- Holds two small mirrors that turn the light of two opposite lamps down onto a sample plate. One per instrument, 1,000 a year.
- Datum: the point midway between the lamps, on their common horizontal axis.
- Light comes in along the axis from both sides, through 8 mm stops 20 mm from the datum.
- Mirrors: front-surface glass, 15 wide x 16 x 1 mm, glued on.
- Both beams should cross the vertical centre line at the plate's film, 114 mm below; 0.3 mm of error can be adjusted out at the lamps.
- It sits in a pocket 16.05 mm wide and 37 mm long. The pocket's ceiling is 13 mm above the axis and 4 mm thick, with 3.2 mm holes 6 mm to either side of the centre.
- Stray light must not reach the samples.

The angle between the two mirrors matters most, so both seats are faces of one solid piece, milled in one pass round its outline. Nothing is left to adjust between them.

The wedge points down, and each mirror's reflecting face meets the lamp axis 7 mm from the centre. At 45 degrees the beams would fall straight down, 14 mm apart. I tilt the seats to 43.3 degrees, which leans each beam inward by 3.4 degrees. They cross 7 / tan 3.4° = 118 mm below. At the film each is then about 0.23 mm off, within the adjustment. The ridge is set back to allow for the 1 mm glass.

The body is 28 mm long and 16 mm wide. The pocket's walls keep it square with 0.05 mm of play, and its top bears on the ceiling. Two M3 screws come through the ceiling into blind threads, which stop short of the mirror seats.

Aluminium machines easily and takes black anodising against stray light.

The model, in FreeCAD:

```python
"""Mirror wedge."""

import FreeCAD as App
import Part
from FreeCAD import Vector
from math import cos, radians, tan

LAMP_Z, HEAD_TOP, HEAD_ROOF = 100, 117, 4
WEDGE_L = 28
WEDGE_W = 16
MIRROR_X = 7
MIRROR_TILT = 43.3
MIRROR_T = 1
DOWN = Vector(0, -1, 0)  # the wedge lies on its side


def both(*half):
    """A symmetric outline from its right half."""
    return [*half, *[(-x, y) for x, y in reversed(half)]]


def holes(shape, places, d, depth=8):
    return shape.cut([Part.makeCylinder(d / 2, depth, place, DOWN) for place in places])


def tapped(shape, places, depth, start=0, d=3):
    """Blind M3 or M4 holes that begin start under their seats."""
    shape = holes(shape, places, d, start + depth)
    return holes(shape, places, {3: 2.5, 4: 3.3}[d], start + depth + 1.5)


WEDGE_RIDGE = MIRROR_T / cos(radians(MIRROR_TILT)) - MIRROR_X * tan(radians(MIRROR_TILT))
WEDGE_OUTLINE = [(0, WEDGE_RIDGE), *both((WEDGE_L / 2, WEDGE_RIDGE + WEDGE_L / 2 * tan(radians(MIRROR_TILT))), (WEDGE_L / 2, HEAD_TOP - HEAD_ROOF - LAMP_Z))]

points = [Vector(x, y, -WEDGE_W / 2) for x, y in WEDGE_OUTLINE]
wedge = Part.Face(Part.makePolygon(points + points[:1])).extrude(Vector(0, 0, WEDGE_W))
wedge = tapped(wedge, [Vector(x, HEAD_TOP - LAMP_Z, 0) for x in (6, -6)], 7, HEAD_ROOF)

result = wedge
Part.show(result)
```
